A pool cleaner's motor case is open underneath and needs a lid, 20,000 a year. Coordinates start at the middle of the case, with z up from its sealing face. The case offers a flat rim for a seal on a rounded rectangle of 89 x 126 mm, with 10 mm corners. It has ten bosses cored for 3.5 mm thread-forming screws, at (±52, 0), (±52, ±42) and (±28, ±69). The lid also carries the control board, 74 x 108 mm, with its underside at z +6 and holes for 2.9 mm screws at (±32, ±49). Below, the lid sits over a chassis tunnel 42 mm wide along y, whose top is at z -7. Its upper edges are rounded to 5 mm, and at z -12, where the rounding ends, it is 42.2 mm wide. The lid must locate the case sideways on that tunnel during assembly. Water presses from outside with 0.3 bar. The leak test presses from inside with 0.5 bar.

Water pressure closes this joint, so the leak test is the hard case: 0.05 MPa x 112 cm² = 560 N, or 56 N a screw. What matters is stiffness between the screws, and I mould the lid in glass-filled PBT.

The rim is 4.4 mm thick. Its groove, 4 mm wide and 2.3 mm deep, takes a 3 mm O-ring cord and squeezes it by 0.7 mm. A groove weakens the rim just where the ring pushes. So a bead runs underneath it, down to z -6.8, and leaves 4.5 mm of material there. Three cross ribs of the same depth stiffen the middle.

Four cheeks reach down on both sides of the tunnel and place the case. They start 21.2 mm from the middle and lean outward by 3° for draft, so at z -12, where the tunnel's sides begin under its round edges, they have about 0.5 mm of play a side. On the inside, four posts carry the board. The groove, posts and clearance holes all open along z, so the mould needs no slides.

The part in CadQuery (millimetres):

```python
"""Case lid. The case's sealing face lies at z 43 here, so heights are the brief's plus 43."""

import cadquery as cq

DRAFT = 0.7
PILOT = {2.9: 2.3, 3.5: 2.8, 4.2: 3.3}
CLEAR = {2.9: 3.3, 3.5: 3.9, 4.2: 4.6}
TUNNEL_HALF = 21
TUNNEL_TOP = 36
CASE_Z = (43, 130)
CASE_HALF = (43, 61)
SIDE_SCREWS = [(x, y) for x in (-52, 52) for y in (-42, 0, 42)]
END_SCREWS = [(x, y) for x in (-28, 28) for y in (-69, 69)]
CASE_SCREWS = SIDE_SCREWS + END_SCREWS
GROOVE = (4, 2.3)
BOARD_Z = 49
BOARD_SCREWS = [(x, y) for x in (-32, 32) for y in (-49, 49)]


def plane(at):
    """The workplane square to z at a height."""
    return cq.Workplane("XY", origin=(0, 0, at))


def oblong(w, h, r):
    return cq.Sketch().rect(w, h).vertices().fillet(r)


def sole(grow):
    """The outline of the joint between case and lid; at 0 it is the O-ring's middle."""
    w, h = CASE_HALF[0] + 1.5 + grow, CASE_HALF[1] + 2 + grow
    return oblong(2 * w, 2 * h, 10 + grow)


def ring(width, a, b):
    """A band along the O-ring's middle, from height a to b."""
    inside = plane(a).placeSketch(sole(-width / 2)).extrude(b - a)
    return plane(a).placeSketch(sole(width / 2)).extrude(b - a).cut(inside)


z = CASE_Z[0]

# The rim of the joint, with an ear for each screw; the middle ears have a flat for the gate
reach = SIDE_SCREWS[-1][0] + 4.5
ears = plane(z).pushPoints([(x, y) for x, y in CASE_SCREWS if y]).circle(4.5).extrude(-4.4, taper=DRAFT)
middle_ears = plane(z).placeSketch(oblong(2 * reach, 9, 2)).extrude(-4.4, taper=DRAFT)
lid = plane(z).placeSketch(sole(5.5)).extrude(-4.4, taper=DRAFT).union(ears).union(middle_ears)

# A bead under the groove carries the ring's push from screw to screw
lid = lid.union(ring(4, z - 4.4, TUNNEL_TOP + 0.2))
lid = lid.cut(plane(z).placeSketch(sole(-4.5)).extrude(-1.4))
lid = lid.cut(ring(GROOVE[0], z, z - GROOVE[1]))

ribs = (
    plane(z - 4.4)
    .pushPoints([(0, y) for y in (-45, 0, 45)])
    .rect(2 * CASE_HALF[0], 2.2)
    .extrude(TUNNEL_TOP + 0.2 - (z - 4.4))
)
lid = lid.union(ribs)

# Four cheeks straddle the chassis's tunnel
inner, outer = TUNNEL_HALF + 0.2, 32
cheeks = (
    plane(z - 4.4)
    .rarray(inner + outer, 90, 2, 2)
    .rect(outer - inner, 3)
    .extrude(TUNNEL_TOP - 6 - (z - 4.4), taper=3)
)
lid = lid.union(cheeks)

bosses = plane(z - 1.4).pushPoints(BOARD_SCREWS).circle(3.5).extrude(BOARD_Z - (z - 1.4), taper=DRAFT)
lid = lid.union(bosses)

# Cored holes for thread-forming screws; they narrow downward
pilots = (
    plane(BOARD_Z)
    .pushPoints(BOARD_SCREWS)
    .circle((PILOT[2.9] + 0.1) / 2)
    .extrude(z - 2.6 - BOARD_Z, taper=0.55)
)
lid = lid.cut(pilots)
lid = lid.cut(plane(z - 5).pushPoints(CASE_SCREWS).circle(CLEAR[3.5] / 2).extrude(5))

result = lid
```
